- Clear cover over a ten-position switch on the side of a robot tool plate. The number is read through it; it is taken off to change the setting.
- Origin at its centre, x forwards, y up; heights from the housing's side.
- It rests on a rubber gasket, 24 × 20 mm, corners R1.5, squeezed to 2 mm.
- Two shoulder screws at (−9, −7) and (9, 7): shoulders 3 mm thick, heads 5 mm wide with undersides at 6 mm.
- The gasket's opening is 14 × 16 mm, centred at (3, 0), corners R2, front upper corner cut off by 6.5 mm at 45°.
- Inside that opening the switch, 7.1 × 7.3 mm, reaches 3.5 mm high.
- Knocks, coolant mist, −29 to 66 °C.
- Quantity: 1,000 a year.

The number has to be legible and the cover has to stand knocks, which points to polycarbonate, injection moulded. Coolant mist is its weak spot: the amines in many water-mixed coolants can craze it, all the more under the gasket's steady push. Before the mould is ordered, strips of it must be held bent and soaked in the coolant in use; if they craze, the window is moulded in transparent polyamide instead.

Between the squeezed gasket at 2 mm and the screw heads at 6 mm there is room for exactly 4 mm, so that is the thickness. The gasket alone presses the window against the heads, and tightening the screws harder can't crack it. The holes are 3.3 mm, which leaves the shoulders free.

The switch stands 1.5 mm above the gasket, so I hollow the underside by 2 mm and keep 0.5 mm clear. The hollow has the shape of the gasket's opening, so the whole rubber rim is still pressed. It also leaves a 2 mm roof and rims of about 2 mm on three sides, but the 8 mm behind the hollow stays solid, 4 mm thick, and cools about four times as slowly as the roof. The mould should be gated at that end, so that the thick part is packed while it shrinks. Outside and hollow have 1° of draft, and a 0.6 mm radius rounds the hollow's inner corner, where a knock would start a crack.

CAD program (CadQuery, mm):

```python
"""Window. Only the gasket presses it against the heads of its shoulder screws.

z counts from the window's underside, which lies 2 mm off the housing's side.
"""

import cadquery as cq

MODULE_H = 20
DRAFT, ROOT_R = 1, 0.6  # degrees, and the radius in the hollow's inner corner
WINDOW_L, WINDOW_T, WINDOW_R, WINDOW_CLEAR = 24, 4, 1.5, 3.3
WINDOW_HOLES = [(-9, -7), (9, 7)]  # in the rear lower and front upper corners
HOLLOW = 2
BOARD_AT = (3, 0)
BOARD_L = 14
BOARD_W = 16
BOARD_CORNER = 6.5
BOARD_R = 2


def board_outline():
    x, y = BOARD_L / 2, BOARD_W / 2
    points = [
        (-x, -y),
        (x, -y),
        (x, y - BOARD_CORNER),  # clear of the upper window screw
        (x - BOARD_CORNER, y),
        (-x, y),
        (-x, -y),
    ]
    return cq.Sketch().polygon(points).vertices().fillet(BOARD_R)


window_outline = cq.Sketch().rect(WINDOW_L, MODULE_H).vertices().fillet(WINDOW_R)
window = cq.Workplane("XY").placeSketch(window_outline).extrude(WINDOW_T, taper=DRAFT)

hollow = (
    cq.Workplane("XY")
    .center(*BOARD_AT)
    .placeSketch(board_outline())
    .extrude(HOLLOW, taper=DRAFT)
    .faces(">Z")
    .edges()
    .fillet(ROOT_R)
)

window = (
    window.cut(hollow)
    .faces(">Z")
    .workplane(origin=(0, 0, 0))
    .pushPoints(WINDOW_HOLES)
    .hole(WINDOW_CLEAR)
)

result = window
```
